On a rotating welding head, a 26 mm hose pack winds over the outer side of six round posts. We need an end stop for each post, so that the pack can't slip off the free end.

The post is 8 mm in diameter, with a flat end and an M3 thread in its centre; an M3 pan-head screw is available. The pack touches the side of the post that faces away from the centre of rotation, and may push along the post with about 20 N. The inner side needs only a small edge.

Welding spatter and heat reach this area, and hands and hoses brush past it. Yearly need: 720.

A plain round washer would stand out as far toward the pipe as toward the hose. The tab is a teardrop instead: a 6.5 mm radius round the screw, and an 8.5 mm radius centred 12 mm further out. It reaches 20.5 mm from the post's axis on the hose side, which is a 16.5 mm edge beyond the post, and only 2.5 mm on the inner side. The round outline has no corner to catch a hose.

It is laser-cut from 1 mm stainless 304, which stands spatter and needs no coating. The 5.6 mm screw head holds the tab against the pack's push. Even with the 20 N at the rim, 20.5 mm from the screw's axis, the lever is 20.5 - 2.8 = 17.7 mm. On a width of 14.1 mm at the head's edge, the sheet sees 354 / 2.35 = 151 MPa, and 304 yields at about 205 MPa.

A slack pack sets the tab's length. The pack's middle is 17 mm from the screw's axis, and the rim stands 3.5 mm past it. With the 8.5 mm radius centred only 4.8 mm out, the rim would meet the pack 3.7 mm short of its middle, and a push of 20 N would also drive the pack off the post with 20 x 3.7 / 12.5 = 5.9 N. A taut pack withstands that, but a slack one could ride over the tab.

The length also matters when the head is put down. It stands on its housing's two tips, 119.5 mm below the centre of rotation. The posts stand 139 mm from that centre, the lowest two at 140.5 degrees from the top, where the tabs would reach 151 x cos 39.5° + 8.5 = 125 mm down, 5.5 mm too far. The faceplate's designer is therefore asked to set these two posts 4 degrees higher, at 136.5 degrees. Their tabs then reach 151 x cos 43.5° + 8.5 = 118 mm down, and clear the bench by 1.5 mm.

Laser cutting leaves sharp edges, and hands and the pack touch them. The tabs are therefore tumbled before they are fitted, which rounds both edges of the outline by about 0.2 mm.

One 3.4 mm hole takes the screw. Only the screw's clamping keeps the tab pointing outward, so it has to be tight.

The part in CadQuery (millimetres):

```python
"""Tab. It is tumbled after laser cutting, to round its edges by about 0.2."""

import math
import cadquery as cq


def sin(angle):
    return math.sin(math.radians(angle))


def cos(angle):
    return math.cos(math.radians(angle))


def polar(radius, angle, centre=(0, 0)):
    return centre[0] + radius * sin(angle), centre[1] + radius * cos(angle)


CLEARANCE = {2: 2.4, 2.5: 2.9, 3: 3.4, 4: 4.5, 5: 5.5, 6: 6.6}
TAB_T, TAB_R, TAB_OFFSET = 1, (6.5, 8.5), 12  # the rim stands 3.5 past the middle of the hose pack


def make_tab():
    small, large = TAB_R
    lean = math.degrees(math.asin((large - small) / TAB_OFFSET))
    near, far = polar(small, 90 + lean), polar(large, 90 + lean, (0, TAB_OFFSET))
    return (
        cq.Workplane("XY")
        .moveTo(*near)
        .lineTo(*far)
        .threePointArc((0, TAB_OFFSET + large), (-far[0], far[1]))
        .lineTo(-near[0], near[1])
        .threePointArc((0, -small), near)
        .close()
        .moveTo(0, 0)
        .circle(CLEARANCE[3] / 2)
        .extrude(TAB_T)
    )


result = make_tab()
```
